Heat from a row of eight battery cells must cross to an aluminium sheet behind them. Please design the soft pad that fills the gap; each row gets two, centred 60 mm to either side of the row's long axis.

The cells' flat bottoms measure 160 x 50 mm and stand side by side at a pitch of 51 mm, 407 mm in all. They aren't perfectly level with each other. The gap to the sheet is 1.5 mm once the row is bolted down.

Two rails press the row toward the sheet, 75 mm to either side of the same axis, with 650 N each. The pads should reach their working thickness under that force. The cells' cases may be live and the sheet is earthed, so the pad must insulate. The row is lowered in from above the pads, which must not shift. It runs at up to 70 °C for the battery's life. 160,000 a year.

The pad has to conduct heat, insulate, and give way under a limited force. Ceramic-filled silicone sheet does all three, and its tacky face holds it on the aluminium while the row is lowered. It is cut on a steel-rule die.

The sheet is 2 mm thick when free. In the 1.5 mm gap it is squeezed by a quarter, which lets it follow cells that stand a little high or low.

The width follows from the force. Two strips of 407 x 35 mm have 28,500 mm², so 1,300 N presses them with 46 kPa. A pad under the whole row would get only 20 kPa and wouldn't reach the 1.5 mm. Strips at 60 mm also lie almost under the rails, so the cells aren't levered between them.

Each strip runs the full 407 mm, which serves all eight cells with one piece to place. The corners are rounded to 3 mm.

CAD program (build123d, mm):

```python
"""Cell pad. Drawn free; the keeper rails squeeze it by a quarter."""

from build123d import *

CELLS = 8
CELL_T = 50
SEPARATOR_T = 1
CELL_PAD_T = 2
CELL_PAD_W = 35
CELL_PITCH = CELL_T + SEPARATOR_T
ROW_L = CELLS * CELL_PITCH - SEPARATOR_T  # cells are graded so that a row is within 1 of this
length = ROW_L
width = CELL_PAD_W
t = CELL_PAD_T
r = 3
holes = ()

with BuildPart() as part:
    with BuildSketch():
        RectangleRounded(length, width, r)
        for places, d in holes:
            with Locations(*places):
                Circle(d / 2, mode=Mode.SUBTRACT)
    extrude(amount=t)

result = part.part
```
